Job: seal the gap between the upper edges of a busbar stack and the cover above, along the level leg of an elbow, as part of an IP54 housing. Datum: duct centre line at the open end; y runs into the duct.
- Bar edges lie 33.1 mm above the centre line and the cover's underside 35.8 mm.
- Side walls stand at x = ±17 over the height of the gap.
- The upright leg's stack begins at y = 136.9, and that leg's own strip butts on this one there.
- At the open end the bars fan apart from about 5 mm outside the duct. The seal should shelter the start of the fan; there is 20 mm of room.
- Bar edges are uneven by a few tenths of a millimetre and warm in use.
- The edges are rounded to 1 mm, which leaves grooves between the bars, about 1 mm deep. At the open end a bead of sealant under the strip fills them.
- 1,500 a year.

Uneven edges under a light cover call for something soft, so this is closed-cell EPDM sponge, cut from sheet on a steel-rule die.

Sheet 4 mm thick in a gap of 2.7 mm is squeezed by 1.3 mm, about a third, which leaves plenty to follow bars that differ by tenths. At 35 mm wide in a 34 mm channel, both long edges are gripped as well.

The strip is 153.9 mm long. It runs up to the upright stack at y = 136.9, so it fills the corner and gives the next strip something to butt on. At the other end it stands out 17 mm over the fan, with its two free corners rounded to 4 mm.

CAD program (CadQuery, mm):

```python
"""Top edge seal. Closed-cell sponge on the edges of the bars, at its free thickness; the cover squeezes it by a third.
z = 0 is at the bars' edges, 33.1 mm above the duct's centre line; y = 0 is the duct's open end."""

import cadquery as cq

BAR_W = 65
FILM = 0.6  # four layers of 125 um polyester with their adhesive
STACK_EDGE = BAR_W / 2 + FILM
LEVEL = 170
SEAL_W, SEAL_T, SEAL_OUT = 35, 4, 17
leg = LEVEL
side = 1

corner = leg - side * (STACK_EDGE + SEAL_T / 2)

# stands out over the fan, and fills the corner
seal = (
    cq.Workplane("XY", origin=(0, -SEAL_OUT, 0))
    .box(SEAL_W, SEAL_OUT + corner + SEAL_T / 2, SEAL_T, centered=(True, False, False))
    .edges("|Z and <Y")
    .fillet(SEAL_T)
)

result = seal
```
